Two of these hold each motor spindle of a stone router, one above the other, 105 apart. With two spindles per machine, that makes 240 a year.

Datum: spindle axis at mid-height; y toward the slide, z up.
- Spindle: round body, 125 diameter, 23 kg. It must slide in by hand, then be gripped without marks, and come out again for service.
- Slide face at y 95: M8 screws at x ±60, z ±13, put in from behind before the slide is mounted and standing out 15; one 8 mm pin in the middle, standing out 10.
- A sheet shroud surrounds it: inner faces at x ±83.5 and y −78.5, M5 screws in both sides at y 52, z 0.
- The tool tip is 264 below the lower clamp's middle and takes 500 N sideways.
- All other screws must be reachable from the front with the shroud off. Water gets in.

The lower clamp is the worse loaded: 500 x (264 + 105) / 105 = 1.76 kN. A ring milled from 6061 plate, 50 high, carries that easily, and its soft bore does not mark the spindle.

The bore is 125.04, so the body slides in. A 3 mm slit on one side lets two M8 screws, 13 above and below the middle, close the ring. The rest stays in one piece, so the bore keeps its place relative to the slide.

The front corners are cut back to x ±56 and y −38. That makes a shoulder for the pinch screws' heads, facing forward where a key can reach them. A sharp inner corner would leave only 5.2 mm to the bore; a 10 mm radius raises it to 9.1.

At the back, a reamed 8.02 hole drops over the slide's pin, and four M8 threads run 22 deep. The sides fill the shroud's width, so its screws pull against solid metal.

CAD program (CadQuery, mm):

```python
"""Spindle clamp."""

import cadquery as cq

SIDES = (-1, 1)
PITCH = {3: 0.5, 4: 0.7, 5: 0.8, 6: 1, 8: 1.25, 10: 1.5, 12: 1.75, 20: 2.5}
CORE = {3: 2.5, 4: 3.3, 5: 4.2, 6: 5, 8: 6.8, 10: 8.5, 20: 17.5}
CLEAR = {3: 3.4, 4: 4.5, 5: 5.5, 6: 6.6, 8: 9, 10: 11, 12: 13}
DOWEL_PILOT = 7.8
DOWEL_SLIP = 8.02
DOWEL_PROUD = 10
LEAD_IN = 0.5
SHEET = 1.5
BLOCKS = {25: (40, 5.5, 48, 48, 84, 58, 35, 35, 8), 20: (30, 4.6, 63, 42, 77.5, 50.5, 40, 53, 10)}
RAIL_SEAT = (50, 15)
BEAM_Y = 615
SADDLE_T = 20
SADDLE_Y = BEAM_Y - RAIL_SEAT[1] - BLOCKS[25][0] - SADDLE_T
Z_BASE_T = 50
SCREW_Y = SADDLE_Y - Z_BASE_T
Z_PLATE_T = 25
Z_PLATE_Y = SCREW_Y - BLOCKS[20][0] - Z_PLATE_T
SPINDLE_Y = 340
SPINDLE_D = 125
CLAMP_H = 50
CLAMP_SLIT = 3
CLAMP_NOTCH = (56, 38, 10)
CLAMP_BOLTS = (60, 13)
PINCH_X = 73.5
SHROUD_W = 170
SHROUD_Y = (-80, 65)
SHROUD_SCREW_Y = 52


def drilled(body, face, points, d, depth):
    tools = cq.Workplane(face).pushPoints(points).circle(d / 2).extrude(-depth)
    return body.cut(tools)


def tapped(body, face, points, m, depth):
    """A blind thread, with the tap drill three pitches deeper."""
    body = drilled(body, face, points, m, depth)
    return drilled(body, face, points, CORE[m], depth + 3 * PITCH[m])


def seat(body, face, d, depth):
    """A bore that fits, with its lead-in, at the origin of the face."""
    lead_in = cq.Solid.makeCone(d / 2 + LEAD_IN, d / 2, LEAD_IN, face.origin, face.zDir * -1)
    return drilled(body, face, [(0, 0)], d, depth).cut(cq.Workplane(obj=lead_in))


half, front, back = SHROUD_W / 2 - SHEET, SHROUD_Y[0] + SHEET, Z_PLATE_Y - SPINDLE_Y
notch_x, notch_y, notch_r = CLAMP_NOTCH
x, z = CLAMP_BOLTS

top_face = cq.Plane(origin=(0, 0, CLAMP_H / 2), xDir=(1, 0, 0), normal=(0, 0, 1))
back_face = cq.Plane(origin=(0, back, 0), xDir=(1, 0, 0), normal=(0, 1, 0))
notch_face = cq.Plane(origin=(0, -notch_y, 0), xDir=(1, 0, 0), normal=(0, -1, 0))
slit_face = cq.Plane(origin=(0, CLAMP_SLIT / 2, 0), xDir=(1, 0, 0), normal=(0, -1, 0))

clamp = (
    cq.Workplane("XY")
    .polyline([
        (-notch_x, front), (notch_x, front), (notch_x, -notch_y), (half, -notch_y),
        (half, back), (-half, back), (-half, -notch_y), (-notch_x, -notch_y),
    ])
    .close()
    .extrude(CLAMP_H / 2, both=True)
    .edges("|Z")
    .edges(cq.selectors.BoxSelector((-notch_x - 1, -notch_y - 1, -1), (notch_x + 1, -notch_y + 1, 1)))
    .fillet(notch_r)
)
clamp = seat(clamp, top_face, SPINDLE_D + 0.04, CLAMP_H)
clamp = clamp.cut(cq.Workplane("XY").box(half, CLAMP_SLIT, CLAMP_H, centered=(False, True, True)))

pinch = [(PINCH_X, s * z) for s in SIDES]
clamp = drilled(clamp, notch_face, pinch, CLEAR[8], notch_y)
clamp = tapped(clamp, slit_face, pinch, 8, 24)
clamp = tapped(clamp, back_face, [(u * x, v * z) for u in SIDES for v in SIDES], 8, 22)

# Blind and reamed for the proud end of the pin. The drill goes past the reamer.
clamp = seat(clamp, back_face, DOWEL_SLIP, DOWEL_PROUD + 1)
clamp = drilled(clamp, back_face, [(0, 0)], DOWEL_PILOT, DOWEL_PROUD + 1 + 0.5)

for s in SIDES:
    side_face = cq.Plane(origin=(s * half, SHROUD_SCREW_Y, 0), xDir=(0, 1, 0), normal=(s, 0, 0))
    clamp = tapped(clamp, side_face, [(0, 0)], 5, 12)

result = clamp
```
